- Closes the front or the rear of a mower's cutting deck. Grass must get in, stones must not get out.
- Hangs on a vertical steel flange 540 mm long and 30 mm high, at the end of a deck 554 mm wide. Datum: the deck's top.
- Five M5 screws, 129 mm apart about the middle, 11 mm below the datum. A steel strip clamps it over the flange's height.
- The blades cut 88 mm below the datum. At the lowest setting the ground is 118 mm below it.
- Struck by stones and dragged through wet grass, in summer and in frost.
- A worn one is replaced in the field.
- 1,200 a year.

The curtain has to yield to grass and still hang in a stone's way, so I choose 3 mm natural rubber sheet. A steel flap would need hinges and would ride up as one piece over a tuft.

At 116 mm it reaches 28 mm below the blades and still clears the ground by about 2 mm at the lowest cut. Ten slits, each 3 mm wide, divide it into eleven fingers of 47 to 49 mm. A clump lifts one or two fingers while the others stay down. The slits stop 30 mm from the top, so the clamped part stays whole and a finger bends just below the clamp.

Five 5.5 mm holes take the screws. Outline, slits and holes all go through the sheet, so one steel-rule die cuts the part in one stroke. That die is cheap enough for this number.

The model, in OpenSCAD:

```openscad
// Flap.

$fn = 96;

DECK_HALF = 277;
FLAP_T = 3;
FLAP_H = 116;
FLAP_FINGERS = 11;
FLAP_SLIT = 3;
STRIP_H = 30;
FLAP_SCREW_STEP = 129;
FLAP_SCREW_DOWN = 11;
FLAP_SCREWS = [for (k = [-2:2]) k * FLAP_SCREW_STEP];
CLEAR_M5 = 5.5;  // ISO 273

module flap() {
    finger_pitch = 2 * DECK_HALF / FLAP_FINGERS;

    linear_extrude(FLAP_T)
        difference() {
            translate([-DECK_HALF, -FLAP_H])
                square([2 * DECK_HALF, FLAP_H]);

            for (i = [1:FLAP_FINGERS - 1])
                translate([-DECK_HALF + i * finger_pitch - FLAP_SLIT / 2, -STRIP_H - FLAP_H])
                    square([FLAP_SLIT, FLAP_H]);

            for (x = FLAP_SCREWS)
                translate([x, -FLAP_SCREW_DOWN])
                    circle(d = CLEAR_M5);
        }
}

flap();
```
